Design the housing of a robot's first joint. It turns about a vertical axis (z) and carries the next joint on a side port (+x). The origin is where the two axes cross.

- From below: a gear unit Ø110, seated at z = −34, with twelve M4×30 screws on Ø102, from 15°, that enter 6 mm, and an O-ring 90 × 1.5 in its face. The housing's front face is at z = −63.
- Shaft seal: Ø42 × 4, from z = −34.
- Stator: Ø76, bonded, z = −25 to 0; windings from −28.5 to 3.5.
- Bearing carrier: pilot Ø76, flange Ø101 seated at z = 8.5, four M3 on a 47 mm radius at 35°, 140°, 220° and 325°.
- Cap: Ø116 rim, tilted 21.5°, crossing the axis at z = 36 and highest at the port.
- Port: takes a Ø105.92 spigot from x = 63 to 74.5, held at x = 68.6 by ten radial M4, ±30° to ±150° from +z, and an M3 alignment screw at −z. Inside the spigot a Ø44 hub with a cable bush reaches in to x = 49.6.

Wires run from the port to the rear. Torque reaches 215 Nm in an emergency stop. Splashed; 4,000 a year.

Two machined bores have to meet at a right angle inside a thin, closed shape, 4,000 times a year. Die-cast A380 gives that shape, and the seats are then turned and the screw holes drilled.

A bulkhead separates the greasy gear from the motor. It is 6 mm thick at the M4 threads, where each screw takes 215 Nm / (51 mm × 12) = 351 N, and round the shaft seal, whose seat is 4 mm deep; between them it is 3.5 mm. The threads go right through it, outside the gear's O-ring. The stator sits in its own 2.5 mm sleeve, so the bore can be turned round without touching the outer wall. Ribs 2.4 mm thick tie the four posts, where the carrier's screws pull, to the sleeve. The two away from the port run on to the barrel; the two beside it end at the port's opening and stand on the bulkhead.

The barrel's wall is 3 mm at the highest point of the rear rim and thickens toward the bulkhead with 1° of draft, so the rear core draws straight out. The port's core draws along x and opens the barrel behind the bulkhead, which makes the passage for the wires. A 4.5 mm blend joins port and barrel.

The part in build123d (millimetres):

```python
"""Base housing."""

import math
from types import SimpleNamespace as Sizes
from build123d import *

SHOULDER_STEP = 138  # along the port, from this joint's origin to the next joint's
LEAD = 0.5  # lead-in chamfer
BREAK = 0.3  # the same on small or thin pieces
DRAFT = math.tan(math.radians(1))
CAST_STOCK = 0.6
PITCH = {2: 0.4, 2.5: 0.45, 3: 0.5, 4: 0.7, 6: 1, 8: 1.25, 16: 1.5}
CLEARANCE = {2: 2.4, 2.5: 2.7, 3: 3.4, 4: 4.5, 6: 6.6, 8: 8.5}
SUNK_HEAD = 2.24  # ISO 10642, times the thread
LARGE_SEAM = Sizes(r=58, collar=56.5, spigot=53, width=12, row=5.6, screw=4, screw_length=10, grip=7, slide=1.5)
SMALL_SEAM = Sizes(r=38.5, collar=37, spigot=33.5, width=8.5, row=4.25, screw=3, screw_length=8, grip=5, slide=1)
SEAM_GAP = 0.5
SEAM_SCREWS = [side * angle for side in (1, -1) for angle in range(30, 180, 30)]
SEAM_KEY = 180
SEAM_KEY_D = 3
SEAM_SINK = 0.15  # the heads lie under the collar's face
LARGE = Sizes(
    name="Large", seam=LARGE_SEAM, r=58, wall=3, front=-63, rim=36, slant=21.5,
    cap_top=63.5, cap_wall=2.5, cap_draft=2, cap_round=9, post_circle=47, posts=(35, 140, 220, 325), cap_ribs=(),
    gear_face=-34, bulkhead=6, gear_r=55, brim=3.3, gear_grip=24, gear_circle=51,  # strain wave gear, size 25
    gear_screw=4, gear_screw_length=30, gear_screws=12, gear_clock=15,
    spline_face=-69, spline_r=42.5, spline_width=10, spline_circle=38.5, flange_screw_length=25,
    cup_r=30.6, cup_wall=0.5, race_r=43.5, race_depth=3.5,
    stator_r=38, stator_bore=26, stack=25, winding=3.5, coils=18, coil_start=5.5, rotor_bore=18,
    bearing="6805", journal=12.5, bearing_r=18.5, bearing_width=7, ring_r=14.4,
    wave_seat=14, seal_seat=16, motor_seal_r=21, track=12, flange_seal_r=16, flange_seal_width=4, seal_lead=1.25,
    wave_ring=Sizes(groove=13.3, thick=1.5, width=3.2, land=2.3),  # the wave generator's spiral ring, in a DIN 471 groove
    shaft_bore=9.5, brake_seat=12, groove=11.45, clip=1.2, star=2, star_root=6, pin_circle=32, guide_r=5, guide_collar=6,
    tube_r=9, tube_bore=7, tube_clock=45, encoder_r=19.5, hub_r=22,
    brim_ring=Sizes(bore=90, cord=1.5), spline_ring=Sizes(bore=66, cord=1.5),  # the O-rings in the gear's two faces
    strip=0.4, preload_free=2.5, brake_springs=2, brake_strip=0.4, brake_free=2.7, brake_fitted=1.8,  # wave springs
    top_post=14, flat=43, meanders=4, meander_web=4.8,
    bus_amps=12, wire="AWG20 PTFE flex", wires_a_pole=2, motor_amps=12, motor_wire="AWG16 PTFE flex",
    rated=120, peak=150)
SMALL = Sizes(
    name="Small", seam=SMALL_SEAM, r=38.5, wall=2.7, front=-45, rim=24.5, slant=21.5,
    cap_top=57, cap_wall=2, cap_draft=3, cap_round=9, post_circle=30, posts=(60, 180, 300), cap_ribs=(170, 190),
    gear_face=-24.5, bulkhead=5, gear_r=35, brim=2.4, gear_grip=16.5, gear_circle=32,  # strain wave gear, size 14
    gear_screw=3, gear_screw_length=22, gear_screws=8, gear_clock=0,
    spline_face=-48, spline_r=25, spline_width=6, spline_circle=22, flange_screw_length=16,
    cup_r=17.7, cup_wall=0.4, race_r=26.5, race_depth=2.5,
    stator_r=25, stator_bore=15, stack=13, winding=4, coils=12, coil_start=6.5, rotor_bore=11,
    bearing="6803", journal=8.5, bearing_r=13, bearing_width=5, ring_r=9.95,
    wave_seat=9.5, seal_seat=11, motor_seal_r=14, track=8, flange_seal_r=12, flange_seal_width=3, seal_lead=1,
    wave_ring=Sizes(groove=9, thick=1.2, width=1.9, land=1.5),  # the wave generator's spiral ring, in a DIN 471 groove
    shaft_bore=6.5, brake_seat=8, groove=7.6, clip=1, star=1.5, star_root=3, pin_circle=21, guide_r=3.25, guide_collar=4,
    tube_r=6, tube_bore=4.5, tube_clock=0, encoder_r=14, hub_r=16,
    brim_ring=Sizes(bore=55, cord=1), spline_ring=Sizes(bore=38, cord=0.6),  # the O-rings in the gear's two faces
    strip=0.3, preload_free=2.1, brake_springs=1, brake_strip=0.25, brake_free=2.3, brake_fitted=1.6,  # wave springs
    top_post=11, flat=27, meanders=3, meander_web=3,
    bus_amps=5, wire="AWG22 PTFE flex", wires_a_pole=1, motor_amps=1.6, motor_wire="AWG22 PTFE flex",
    rated=14, peak=28)
LARGE.sockets = {"J1": (-23.5, 27, 90), "J2": (-23.5, -27, 90), "J3": (-22.5, 16, 0), "J4": (-22.5, -16, 0), "J5": (36, 0, 270), "J6": (-34, -17, 0),
                 "J7": (18, 27, 0), "J8": (-34, 17, 0)}
SMALL.sockets = {"J1": (-20, 11, 0), "J2": (-20, -11, 0), "J3": (-13.5, 18.3, 0), "J4": (-13.5, -18.3, 180), "J5": (23, 0, 270), "J6": (16.5, -19, 180),
                 "J7": (23.5, 13, 270)}
SEAL_WIDTH = 4
SHAFT_NOSE = 1.2  # beyond the flange seal
TUBE_FLANGE = Sizes(thick=3, wall=2, screw=2, screw_length=5, edge=2.2)  # the cable tube's, and the hub's end wall that it is screwed to
PRELOAD = 1.2  # fitted height of the front bearing's wave spring
WAVE_RING = Sizes(play=0.1, room=0.5)  # in its groove, and round it when it is spread
FRICTION = Sizes(thick=0.8, lining=0.5, shim=0.8, width=3.5, flat=0.7, play=0.1)
PIN = Sizes(shank=2.5, head=4, head_height=2, neck=1.5, neck_length=6, lift=3, short=0.5)
GUIDE = Sizes(neck=3.25, neck_height=2.5, collar=1, sink=0.5, play=0.1)  # the pin's bush
PIN_SPRING = Sizes(wire=0.45, outer=7.7, coils=3, free=8, fitted=3.5)  # 0.55 N with the brake set, 1.65 N released
POST = Sizes(af=5.5, thread=3, stud=6, long_stud=10, socket=7, lower=16, middle=10)
BOARD = 1.6
MOTOR_CODE = Sizes(r=17.25, height=4, disc=1.2, reader_r=13.5, reader=5, reader_height=0.9, gap=0.4)
READER = Sizes(gap=0.5, output=3, bush=2, race=0.5, wall=1.7)  # the output encoder's head, on a ball bearing of its own
CODE_RING = Sizes(disc=1.5, hub=2.5, output=4.5, screw=2, screw_length=3, screw_z=1.4, screw_angle=108, flat=0.25, shoulder=0.25)
MEANDER = Sizes(sheet=0.8, angle=95, spread=22, rim=2.5, eye=3.4)
for j in (LARGE, SMALL):  # the stack of each joint, from the gear to the cap
    j.flange_face = j.front - j.seam.width
    j.front_bearing = j.spline_face - j.bearing_width
    j.flange_seal = j.front_bearing - PRELOAD - j.flange_seal_width
    j.shaft_nose = j.flange_seal - SHAFT_NOSE
    j.tube_seat = j.shaft_nose - LEAD - TUBE_FLANGE.thick
    j.tube_flange = j.flange_seal_r - 1
    j.encoder_seat = j.tube_r - CODE_RING.shoulder
    j.hub_end = j.tube_seat - TUBE_FLANGE.wall
    j.floor = j.gear_face + j.bulkhead
    j.stack_start = j.gear_face + j.coil_start + j.winding
    j.rear_bearing = j.stack_start + j.stack + j.winding + 1
    j.carrier_face = j.rear_bearing + (j.bearing_width + 1) / 2
    j.carrier_top = j.rear_bearing + j.bearing_width + 2
    j.carrier_r = j.post_circle + 3.5
    j.pin_head = j.carrier_top - GUIDE.sink + PIN_SPRING.fitted
    j.star_z = j.pin_head + PIN.lift
    j.star_r = j.pin_circle - PIN.neck - 0.7
    j.linings = (j.star_z - FRICTION.lining, j.star_z + j.star)
    j.friction_rings = (j.linings[0] - FRICTION.thick, j.linings[1] + FRICTION.lining)
    j.springs = [j.friction_rings[0] - j.brake_fitted - k * j.brake_strip for k in reversed(range(j.brake_springs))]  # nested
    j.shim = j.springs[0] - FRICTION.shim
    j.clips = (j.shim - j.clip, j.friction_rings[1] + FRICTION.thick)
    j.shaft_flats = j.clips[0] + LEAD
    j.spacer = j.rear_bearing + j.bearing_width
    j.wave_groove = j.spline_face + j.wave_ring.land
    j.wave_start = j.wave_groove + j.wave_ring.thick + WAVE_RING.play
    j.wave_end = j.spline_face + 2 * j.spline_width
    j.key = (j.wave_start + j.wave_end) / 2
    j.board = j.carrier_top + POST.lower
    j.motor_ring = j.board - MOTOR_CODE.reader_height - MOTOR_CODE.gap - MOTOR_CODE.height
    j.shaft_end = j.motor_ring + MOTOR_CODE.height - MOTOR_CODE.disc
    j.plate = j.board + BOARD + POST.middle
    j.output_ring = j.plate - READER.output - READER.gap - CODE_RING.output
    j.tube_top = j.plate + READER.bush + LEAD
    j.cap_seat = j.plate + MEANDER.sheet + j.top_post
BASE_PORT = Sizes(seam=LARGE_SEAM, r=57.5, shoulder=SHOULDER_STEP + LARGE.flange_face, blend=4.5)
RIB, POST_BOSS, WEB = 2.4, 3, 3.5
SLEEVE_WALL = 2.5


def polar(r, angle, z=0):
    return Vector(r * math.cos(math.radians(angle)), r * math.sin(math.radians(angle)), z)


def half_section(*corners):
    """The half section of a round piece. A corner is (r, z), or (r, z, "C", chamfer), or (r, z, "R", radius)."""
    with BuildSketch(Plane.XZ) as section:
        with BuildLine():
            Polyline(*[corner[:2] for corner in corners], close=True)
        make_face()
        for r, z, kind, size in (corner for corner in corners if len(corner) > 2):
            vertex = section.vertices().sort_by_distance((r, z, 0))[0]
            chamfer(vertex, size) if kind == "C" else fillet(vertex, size)
    return section.sketch


def turned(*corners):
    with BuildPart() as body:
        revolve(half_section(*corners), Axis.Z)
    return body.part


def drilled(d, depth):
    """A drilled hole with its point, from z = 0 down."""
    return turned((0, 1), (d / 2, 1), (d / 2, -depth), (0, -depth - 0.3 * d))


def tapped(size, depth):
    """A blind thread from z = 0 down; the core hole goes two pitches further."""
    core, end = (size - PITCH[size]) / 2, -depth - 2 * PITCH[size]
    return turned((0, 1), (size / 2, 1), (size / 2, -depth), (core, -depth), (core, end), (0, end - 0.6 * core))


def countersunk(size, depth):
    """A clearance hole for an ISO 10642 screw whose head is level with z = 0."""
    hole, head = CLEARANCE[size] / 2, SUNK_HEAD * size / 2
    return turned((0, LEAD), (head + LEAD, LEAD), (hole, hole - head), (hole, -depth), (0, -depth))


def on_circle(r, angles, z=0):
    return [Pos(polar(r, angle, z)) * Rot(0, 0, angle) for angle in angles]


def radial(r, angles, z):
    """Places on a cylinder, with +z pointing outward."""
    return [place * Rot(0, 90, 0) for place in on_circle(r, angles, z)]


FLIP = Rot(180, 0, 0)
PORT = Location(Plane((0, 0, 0), x_dir=(0, 0, 1), z_dir=(1, 0, 0)))  # from a joint's frame to its port's, and back
STANDING = (Align.CENTER, Align.CENTER, Align.MIN)


def gear_angles(j):
    return [j.gear_clock + 360 * k / j.gear_screws for k in range(j.gear_screws)]


def port_seam(port):
    return PORT * Pos(0, 0, port.shoulder)


def collar(seam):
    end = seam.width - SEAM_GAP
    return turned((0, 0), (seam.collar, 0), (seam.collar, end, "C", BREAK), (0, end))


def collar_cuts(seam):
    """The bore and the radial holes of a collar."""
    end = seam.width - SEAM_GAP
    with BuildPart() as cuts:
        revolve(half_section((0, -LEAD), (seam.spigot, -LEAD), (seam.spigot, end - BREAK), (seam.spigot + BREAK, end), (0, end)), Axis.Z)
        with Locations(radial(seam.collar - SEAM_SINK, SEAM_SCREWS, seam.row)):
            add(countersunk(seam.screw, seam.grip))
        with Locations(radial(seam.collar, [SEAM_KEY], seam.row)):
            add(drilled(SEAM_KEY_D + 0.1, seam.grip))
    return cuts.part


def rim_plane(j, above=0):
    """The slanted face on which the cap sits; it is highest at the port."""
    return Plane(Location((0, 0, j.rim), (0, -j.slant, 0))).offset(above)


def housing_skin(j, port):
    with BuildPart() as skin:
        with Locations((0, 0, j.front)):
            Cylinder(j.r, j.cap_top - j.front + port.blend, rotation=(0, 0, 180), align=STANDING)
        with Locations(Plane.YZ):
            Cylinder(port.r, port.shoulder, rotation=(0, 0, -90), align=STANDING)
        fillet(skin.edges().filter_by(GeomType.BSPLINE), port.blend)
        split(bisect_by=rim_plane(j), keep=Keep.BOTTOM)
    return skin.part


def barrel_inside(j, z):
    """The radius of the cored barrel."""
    return j.r - j.wall - DRAFT * (j.r - z)


def motor_room(j):
    """What the rear core leaves: the stator's sleeve, with a rib at each post out to the barrel. The port's core then frees the ends of the two beside the port."""
    top, web = j.carrier_face + CAST_STOCK, j.gear_face + WEB
    taper = DRAFT * (top - web)
    sleeve, cored = j.stator_r + SLEEVE_WALL, j.stator_r - CAST_STOCK
    eye, ledge = j.motor_seal_r + SLEEVE_WALL, j.gear_circle - j.gear_screw / 2 - 1.2
    moat = [(sleeve + taper, web, "R", 1), (ledge - 0.5, web, "R", 1), (ledge, j.floor)] if ledge > sleeve + 4 else [(sleeve + taper, j.floor, "R", 1)]
    with BuildPart() as room:
        revolve(half_section((0, j.floor), (eye, j.floor), (eye + 2, web, "R", 1), (cored - taper, web, "R", 1), (cored, top), (sleeve, top), *moat,
                             (barrel_inside(j, j.floor), j.floor, "R", 0.5), (barrel_inside(j, j.cap_top), j.cap_top), (0, j.cap_top)), Axis.Z)
        with BuildSketch(Plane.XY.offset(web)):
            with Locations(on_circle((j.stator_r + j.r) / 2, j.posts)):
                Rectangle(j.r - j.stator_r, RIB + 2 * taper)
        extrude(amount=top - web - 2, taper=1, mode=Mode.SUBTRACT)
        with Locations(on_circle(j.post_circle, j.posts, web)):
            Cone(POST_BOSS + taper, POST_BOSS, top - web, align=STANDING, mode=Mode.SUBTRACT)
    return room.part


def port_room(j, port):
    """What the port's core leaves. It opens the barrel behind the bulkhead, and the wires pass there."""
    end = port.shoulder + port.seam.width + CAST_STOCK
    mouth = port.seam.spigot - CAST_STOCK
    with BuildPart() as room:
        with Locations(PORT * Rot(0, 0, 180)):
            Cone(mouth - DRAFT * end, mouth, end, align=STANDING)
        add(turned((0, j.front), (j.r, j.front), (j.r, j.floor - 2), (barrel_inside(j, j.floor) - 1, j.floor + 0.1),
                   (barrel_inside(j, j.cap_top) - 0.5, j.cap_top), (0, j.cap_top)), rotation=(0, 0, 180), mode=Mode.SUBTRACT)
    return room.part


LARGE.leads = Sizes(motor=75, brake=22, encoder=25, branches={"J1": 61, "J2": 61, "J3": 66, "J4": 66, "J8": 84}, arch=57, aside=10, bundle=3.4)
SMALL.leads = Sizes(motor=60, brake=45, encoder=22, branches={"J1": 35, "J2": 35, "J3": 27, "J4": 27}, arch=45, aside=2, bundle=2.6)
j = LARGE
port = BASE_PORT

seal_end = j.gear_face + SEAL_WIDTH
with BuildPart() as body:
    add(housing_skin(j, port))
    with Locations(port_seam(port)):
        add(collar(port.seam))
    add(motor_room(j), mode=Mode.SUBTRACT)
    add(port_room(j, port), mode=Mode.SUBTRACT)
    with Locations(port_seam(port)):
        add(collar_cuts(port.seam), mode=Mode.SUBTRACT)
    # seats of gear unit and shaft seal
    revolve(half_section((0, j.front), (j.gear_r + LEAD, j.front), (j.gear_r, j.front + LEAD), (j.gear_r, j.gear_face),
                         (j.motor_seal_r, j.gear_face, "C", LEAD), (j.motor_seal_r, seal_end), (j.seal_seat + 1, seal_end),
                         (j.seal_seat + 1, j.floor), (0, j.floor)), Axis.Z, mode=Mode.SUBTRACT)
    # seats of stator and bearing carrier
    revolve(half_section((0, j.stack_start), (j.stator_r, j.stack_start), (j.stator_r, j.carrier_face, "C", LEAD),
                         (j.carrier_r + LEAD, j.carrier_face), (j.carrier_r + LEAD, j.carrier_top), (0, j.carrier_top)), Axis.Z, mode=Mode.SUBTRACT)
    with Locations([place * FLIP for place in on_circle(j.gear_circle, gear_angles(j), j.gear_face)]):
        add(tapped(j.gear_screw, j.bulkhead + 1.5), mode=Mode.SUBTRACT)
    with Locations(on_circle(j.post_circle, j.posts, j.carrier_face)):
        add(tapped(POST.thread, POST.socket), mode=Mode.SUBTRACT)

result = body.part
```
